An oil buffer stops a breaker's linkage at the end of its opening stroke, and this piece closes the buffer's top and guides its rod. Depths count down from the mouth of the case, which has an M42 x 1.5 thread for the first 9 mm and a 38 mm bore from 12 mm on. A loose sleeve of 28 mm bore and 34 mm outside stands on the case's floor and ends at 19 mm. The 15.94 mm chromed rod carries a piston whose top rests at 72 mm and must be stopped after rising 16 mm, still below the oil. The rod's 35 mm head comes down on this piece and stays there with about 8 kN. No oil may escape between -25 and +40 °C. Quantity: 300 a year.

The rod slides in this piece and its head lands on it, so I choose bronze CuSn12, turned, grooved and threaded in one chucking to keep bore and spigot in line. The 16 mm bore guides the rod over most of the piece's 56 mm length.

At 19 mm depth a shoulder bears on the sleeve. Screwing the gland in clamps the sleeve, and the head's 8 kN passes down through it to the case's floor instead of hanging on the thread. Under the head the pressure is about 11 MPa.

Below the shoulder a 20 mm nose reaches to 56 mm, exactly where the piston must stop. The space between nose and sleeve is left open for oil and air.

One O-ring groove in the bore seals the rod, another on the 37.9 mm spigot seals the case. Two 4 mm holes in the top take a pin spanner.

CAD program (CadQuery, mm):

```python
"""Buffer gland. Its nose stops the piston under the oil's level; the room round the nose is the reservoir.

z points up from the top of the rod's head when that rests on the gland; the case's mouth is at z = -18.
"""

import cadquery as cq

RUN = 0.06
GROOVE_DEPTH, GROOVE_WIDTH = 0.8, 1.35  # of the cord
BUFFER_STROKE = 16
BUFFER_BORE = 38
BUFFER_MOUTH = -18
BUFFER_GLAND_THREAD = 42
SLEEVE_BORE = 28
SLEEVE_TOP = -37
BUFFER_ROD_D = 16
BUFFER_PISTON = (-102, -90)
ROD_RING, ROD_RING_AT, GLAND_RING, GLAND_RING_AT = (15.5, 2.5), -27, (34.5, 2), -33.5


def turn(profile):
    """Revolves a profile of (radius, z) about z."""
    return cq.Workplane("XZ").polyline(profile).close().revolve(360, (0, 0), (0, 1))


def stepped(start, *steps):
    """A shaft along z from start, in steps of (diameter, z at which it ends)."""
    points = [(0, start)]
    for d, end in steps:
        points += [(d / 2, start), (d / 2, end)]
        start = end
    return turn(points + [(0, start)])


def groove(d0, d1, z0, z1):
    return turn([(d0 / 2, z0), (d1 / 2, z0), (d1 / 2, z1), (d0 / 2, z1)])


def radial_groove(ring, d, at, way):
    """The floor and both sides of the groove of an O-ring that seals on diameter d; way is 1 if the groove lies outside it."""
    return d + way * 2 * GROOVE_DEPTH * ring[1], at - GROOVE_WIDTH * ring[1] / 2, at + GROOVE_WIDTH * ring[1] / 2


nose = BUFFER_PISTON[1] + BUFFER_STROKE
pin_hole = turn([(0, 0), (2, 0), (2, -5), (0, -6.2)])  # for a pin spanner

result = (
    stepped(
        nose,
        (BUFFER_ROD_D + 4, SLEEVE_TOP - 3),
        (SLEEVE_BORE - RUN, SLEEVE_TOP),
        (BUFFER_BORE - RUN, BUFFER_MOUTH - 9),
        (BUFFER_GLAND_THREAD, BUFFER_MOUTH),
    )
    .cut(cq.Workplane("XY", origin=(0, 0, nose)).circle(BUFFER_ROD_D / 2).extrude(BUFFER_MOUTH - nose))
    .cut(groove(BUFFER_ROD_D, *radial_groove(ROD_RING, BUFFER_ROD_D, ROD_RING_AT, 1)))
    .cut(groove(BUFFER_BORE, *radial_groove(GLAND_RING, BUFFER_BORE, GLAND_RING_AT, -1)))
    .cut(pin_hole.translate((0, 15, BUFFER_MOUTH)))
    .cut(pin_hole.translate((0, -15, BUFFER_MOUTH)))
)
```
